- The lowest long member on each side of a welded frame that carries a machine's covers, floors and cabinet.
- Datum: y from the machine's front, z from the floor. Its underside is at z = 61.5.
- Welded between two uprights 40 mm wide, whose facing sides are at y = 125 and 2695.
- Two 40 mm square studs stand on it at y = 1125 and 2135. Two 40 mm square cross bars meet its inner face at y = 1070 and 2320, flush with its underside.
- A foot's threaded sleeve, 27.9 mm across, is welded upright through it at y = 690.
- Three covers are screwed up from below with M6 at y = 605, 1630 and 2468.5.
- Load: 4.2 kN spread along it; feet also stand near both ends.
- Indoors, with occasional splashes.
- 240 a year.

I take rectangular tube, 80 mm high and 40 mm wide, in S235, sawn to 2570 mm. It is as wide as its neighbours, so the welds are flush.

The worst place is the foot at y = 690, where the long span behind it bends the sill with about 0.66 kN m and the 28 mm hole weakens it. Leaving the welded sleeve out of account, 7000 mm³ of section remains, which gives 94 MPa. A 40 mm square tube of the same wall would see about 350 MPa there and yield.

The wall is 3 mm because the cover screws are tapped straight into it: three pitches of M6, with no nuts to lose inside a closed tube. The three threads are in the lower wall only. The foot's hole goes through both walls, so the sleeve can be welded at top and bottom. The sill is painted with the frame.

The part in OpenSCAD (millimetres):

```openscad
// Side sill. y runs from the machine's front; z = 0 is the sill's underside, 61.5 above the floor.

$fn = 96;

DEPTH = 2800;
SKIRT = 60; // lower edge of the covers
SHEET = 1.5;
GAP = 4; // between two covers
POST_D = 85;
SEAMS = [POST_D, 610, 1125, 1635, 2135, DEPTH + GAP / 2]; // upright seams along each side
COVER_T = 25;
TUBE = 40;
TUBE_WALL = 3; // tapped for covers and fittings: three pitches of M6
TUBE_R = 5;
FRONT_Y = POST_D + TUBE / 2;
REAR_Y = DEPTH - COVER_T - TUBE / 2;
RAIL_Y = [FRONT_Y + TUBE / 2, REAR_Y - 1.5 * TUBE];
SILL_Z = [SKIRT + SHEET, SKIRT + SHEET + 80];
SIDE_FOOT_Y = 690;
FOOT_SLEEVE = [28, 18];
eps = 0.1;

function mid(limits) = (limits[0] + limits[1]) / 2;
function length(limits) = abs(limits[1] - limits[0]);

// The length of a side cover between two seams.
function bay(first, last) =
    [SEAMS[first] + GAP / 2, SEAMS[is_undef(last) ? first + 1 : last] - GAP / 2];

LOWER_BAYS = [bay(0, 2), bay(2, 4), bay(4)];
COVER_SCREW_Y = [for (ys = LOWER_BAYS) mid(ys)];

module rounded(size, r) {
    offset(r = r) offset(delta = -r) square(size, center = true);
}

module tube(width, height, limits, wall = TUBE_WALL) {
    translate([0, max(limits), height / 2])
        rotate([90, 0, 0])
            linear_extrude(length(limits))
                difference() {
                    rounded([width, height], TUBE_R);
                    rounded([width - 2 * wall, height - 2 * wall], TUBE_R - wall);
                }
}

difference() {
    tube(TUBE, length(SILL_Z), RAIL_Y);

    translate([0, SIDE_FOOT_Y, -eps])
        cylinder(d = FOOT_SLEEVE[0], h = length(SILL_Z) + 2 * eps);

    for (y = COVER_SCREW_Y)
        translate([0, y, -eps])
            cylinder(d = 6, h = TUBE_WALL + 2 * eps);
}
```
